One side of a lunar rover's body carries the pivot of two wheels. Datum is the middle of the wall's bottom edge, on its outer face; sizes are in mm. The pivot housing enters from outside at 295 up: body 111.7, flange 184, twelve M8 screws on a 160 circle. Two bulkheads, 15 thick, butt inside from ±120 to ±135, each with three M6 screws at 55, 305 and 555 up. End walls close on ±810 (M6 at 45, 215, 395, 545 up), the deck at 610.5 up (M5 at 0, ±390, ±780), and a pan underneath (M4 at ±220, ±600). The screws of end walls and deck sit 10 in from the outer face, the pan's 11.

Service openings of at least 500 x 380 are centred at ±453, 261 up; their 1.5 thick covers and M3 button heads may not stand proud. In Earth tests the wheels push up with 2.4 kN, 425 outboard. Two are made a year, as light as possible.

The pivot load makes a moment of 2.4 kN x 0.425 m = 1.0 kN m. On twelve screws at 80 mm radius, the hardest pulled sees about 2.1 kN. I want deep threads there, so the wall starts as 20 mm 6061 plate and stays solid in a band across the pivot.

Left solid all over it would weigh 53 kg. The router therefore cuts pockets from inside down to a 2 mm skin, with 11 mm corner radii. Metal 24 mm wide stays behind each bulkhead joint, and a 20 mm rim all round takes the edge threads.

The service openings are 544 x 420 mm. Round each runs a 12 mm ledge, sunk 3.5 mm from outside: 1.5 mm for the cover and 2 mm for screw heads 1.65 mm high. The bulkhead screws are countersunk. Pocketing needs both faces, so the plate is turned over once; the edge holes are tapped in a jig.

CAD program (build123d, mm):

```python
"""Side wall, lying on its outer face. The origin is the brief's datum; x runs along the rover, y is up and z points inboard.
Heights named _Z count from the ground, 895 below the wall's bottom edge."""

from functools import cache
from build123d import *

PITCH = {3: 0.5, 4: 0.7, 5: 0.8, 6: 1, 8: 1.25, 10: 1.5}
CLEARANCE = {3: 3.4, 4: 4.5, 5: 5.5, 6: 6.6, 8: 9, 10: 11}
SUNK_HEAD = 2.24  # ISO 10642: the head's diameter over the thread's
EDGE_BREAK = 0.3  # the lead-in of a milled bore
BODY_W, FLOOR_Z, DECK_Z = 1390, 895, 1515
SIDE_L, SIDE_T, FRONT_T, REAR_T = 1620, 20, 16, 25
WALL_SKIN = 2
WALL_RIM = 20
POCKET_R = 11
DECK_SKIN, DECK_FRAME = 1.5, 8
FRONT_Y, REAR_Y = -SIDE_L / 2 - FRONT_T, SIDE_L / 2 + REAR_T
WALL_TOP = DECK_Z - DECK_SKIN - DECK_FRAME
WALL_H = WALL_TOP - FLOOR_Z
CORNER_SCREW_Z = (940, 1110, 1290, 1440)
BAY_L, BAY_H, BAY_Y, BAY_Z, BAY_DEPTH, BAY_LEDGE, BAY_COVER_T = 568, 444, 453, 1156, 3.5, 12, 1.5
BULKHEAD_Y = 120
BULKHEAD_T = 15
BULKHEAD_SCREW_Z = (950, 1200, 1450)
DECK_SCREW_X, DECK_SCREW_Y, BULKHEAD_DECK_X = (-480, -160, 160, 480), (-780, -390, 0, 390, 780), (100, 560)
PAN_T = 1.5
PAN_SCREW_X = (-480, -100, 100, 480)
PAN_SCREW_Y = (-600, -220, 220, 600)
PIVOT_Z = 1190
PIVOT_D = 112
PIVOT_FLANGE_D = 184
PIVOT_PCD = 160
DOWN = (Align.CENTER, Align.CENTER, Align.MAX)
FLIP = Rot(180, 0, 0)


def frame(origin, z, x=None):
    return Location(Plane(origin, x_dir=x, z_dir=z))


def ring(pcd, count, start=0, z=0):
    """Screw seats on a pitch circle; a seat's z points out of its hole."""
    return [Rot(0, 0, start + 360 * k / count) * Pos(pcd / 2, 0, z) for k in range(count)]


def grid(xs, ys, z=0):
    return [Pos(x, y, z) for x in xs for y in ys]


def both(size):
    return (-size, size)


def flipped(seats):
    return [seat * FLIP for seat in seats]


def placed(place, seats):
    return [place * seat for seat in seats]


def within(place, seats):
    """Seats in the coordinates of the piece that stands at place."""
    return placed(place.inverse(), seats)


def drill(seats, d, depth, below=0):
    with Locations(*[seat * Pos(0, 0, -below) for seat in seats]):
        Cylinder(d / 2, depth, align=DOWN, mode=Mode.SUBTRACT)


def tap(seats, m, depth, below=0):
    """Blind threads, drilled three pitches deeper."""
    drill(seats, m, depth, below)
    drill(seats, m - PITCH[m], depth + 3 * PITCH[m], below)


def countersink(seats, m, depth):
    drill(seats, CLEARANCE[m], depth)
    with Locations(*seats):
        Cone(m / 2, SUNK_HEAD * m / 2, (SUNK_HEAD - 1) * m / 2, align=DOWN, mode=Mode.SUBTRACT)


def pilot(seats, d, depth):
    """A bore that locates, with its lead-in."""
    drill(seats, d, depth)
    with Locations(*seats):
        Cone(d / 2, d / 2 + EDGE_BREAK, EDGE_BREAK, align=DOWN, mode=Mode.SUBTRACT)


def windows(boxes, z, depth, r=POCKET_R):
    """Rounded pockets (u from, u to, v from, v to), down from z."""
    with BuildSketch(Plane.XY.offset(z)) as sketch:
        for u0, u1, v0, v1 in boxes:
            with Locations(((u0 + u1) / 2, (v0 + v1) / 2)):
                RectangleRounded(abs(u1 - u0), abs(v1 - v0), r)
    extrude(sketch.sketch, amount=-depth, mode=Mode.SUBTRACT)


SIDE_AT = {-1: frame((-BODY_W / 2, 0, FLOOR_Z), (1, 0, 0), (0, 1, 0)), 1: frame((BODY_W / 2, 0, FLOOR_Z), (-1, 0, 0), (0, -1, 0))}
PIVOT_AT = {s: frame((s * BODY_W / 2, 0, PIVOT_Z), (s, 0, 0), (0, 0, 1)) for s in (-1, 1)}
MID_SIDE = BODY_W / 2 - SIDE_T / 2


def facing(way, points):
    return [frame(point, way) for point in points]


def corner_seats(end):
    return facing((0, end, 0), [(x, FRONT_Y if end < 0 else REAR_Y, z) for x in both(MID_SIDE) for z in CORNER_SCREW_Z])


def bulkhead_seats(side):
    return facing((side, 0, 0), [(side * BODY_W / 2, y, z) for y in both(BULKHEAD_Y + BULKHEAD_T / 2) for z in BULKHEAD_SCREW_Z])


def bay_cover_seats():
    return grid((-BAY_L / 2 + BAY_LEDGE / 2 + 1, 0, BAY_L / 2 - BAY_LEDGE / 2 - 1), both(BAY_H / 2 - BAY_LEDGE / 2 - 1), BAY_COVER_T)


BAY_AT = [Pos(y, BAY_Z - FLOOR_Z, BAY_DEPTH) * FLIP for y in both(BAY_Y)]  # on a side wall
DECK_SEATS = {
    "side": grid(both(MID_SIDE), DECK_SCREW_Y, DECK_Z - DECK_SKIN),
    "front": grid(DECK_SCREW_X, [FRONT_Y + FRONT_T / 2], DECK_Z - DECK_SKIN),
    "rear": grid(DECK_SCREW_X, [REAR_Y - REAR_T / 2], DECK_Z - DECK_SKIN),
    "front bulkhead": grid(both(BULKHEAD_DECK_X[1]), [-BULKHEAD_Y - BULKHEAD_T / 2], DECK_Z - DECK_SKIN),
    "rear bulkhead": grid(both(BULKHEAD_DECK_X[0]) + both(BULKHEAD_DECK_X[1]), [BULKHEAD_Y + BULKHEAD_T / 2], DECK_Z - DECK_SKIN),
}
PAN_SEATS = {
    "side": flipped(grid(both(MID_SIDE - 1), PAN_SCREW_Y, FLOOR_Z - PAN_T)),
    "front": flipped(grid(PAN_SCREW_X, [-SIDE_L / 2 - 9], FLOOR_Z - PAN_T)),
    "rear": flipped(grid(PAN_SCREW_X, [SIDE_L / 2 + 9], FLOOR_Z - PAN_T)),
}


@cache
def make_side_wall():
    at, pivot = SIDE_AT[-1], PIVOT_Z - FLOOR_Z
    bay_low, bay_high, bay_near, bay_far = BAY_Z - FLOOR_Z - BAY_H / 2, BAY_Z - FLOOR_Z + BAY_H / 2, BAY_Y - BAY_L / 2, BAY_Y + BAY_L / 2
    top, end, column = WALL_H - WALL_RIM, SIDE_L / 2 - WALL_RIM, BULKHEAD_Y - 4
    with BuildPart() as wall:
        Box(SIDE_L, WALL_H, SIDE_T, align=(Align.CENTER, Align.MIN, Align.MIN))
        windows([(s * bay_near, s * bay_far, bay_low, bay_high) for s in (-1, 1)], BAY_DEPTH, BAY_DEPTH, 6)
        windows([(s * (bay_near + BAY_LEDGE), s * (bay_far - BAY_LEDGE), bay_low + BAY_LEDGE, bay_high - BAY_LEDGE) for s in (-1, 1)], SIDE_T, SIDE_T)
        pockets = [(-column, column, WALL_RIM, pivot - PIVOT_FLANGE_D / 2), (-column, column, pivot + PIVOT_FLANGE_D / 2, top)]
        for s in (-1, 1):
            pockets += [(s * (bay_far + 3), s * end, WALL_RIM, bay_high - 3), (s * (BULKHEAD_Y + WALL_RIM), s * (BAY_Y - 3), bay_high + 3, top),
                        (s * (BAY_Y + 3), s * end, bay_high + 3, top), (s * (BULKHEAD_Y + WALL_RIM), s * (bay_near - 3), WALL_RIM, bay_high - 3)]
        windows(pockets, SIDE_T, SIDE_T - WALL_SKIN)
        pilot(within(at, [PIVOT_AT[-1]]), PIVOT_D, SIDE_T)
        drill(within(at, placed(PIVOT_AT[-1], ring(PIVOT_PCD, 12, 15))), 8, SIDE_T)
        countersink(within(at, bulkhead_seats(-1)), 6, SIDE_T)
        drill([bay * seat for bay in BAY_AT for seat in bay_cover_seats()], 3, SIDE_T)
        tap(within(at, corner_seats(-1)[:4]), 6, 15, FRONT_T)
        tap(within(at, corner_seats(1)[:4]), 6, 15, REAR_T)
        tap(within(at, DECK_SEATS["side"][:5]), 5, 14, DECK_FRAME)
        tap(within(at, PAN_SEATS["side"][:4]), 4, 11, PAN_T)
    return wall.part


result = make_side_wall()
```
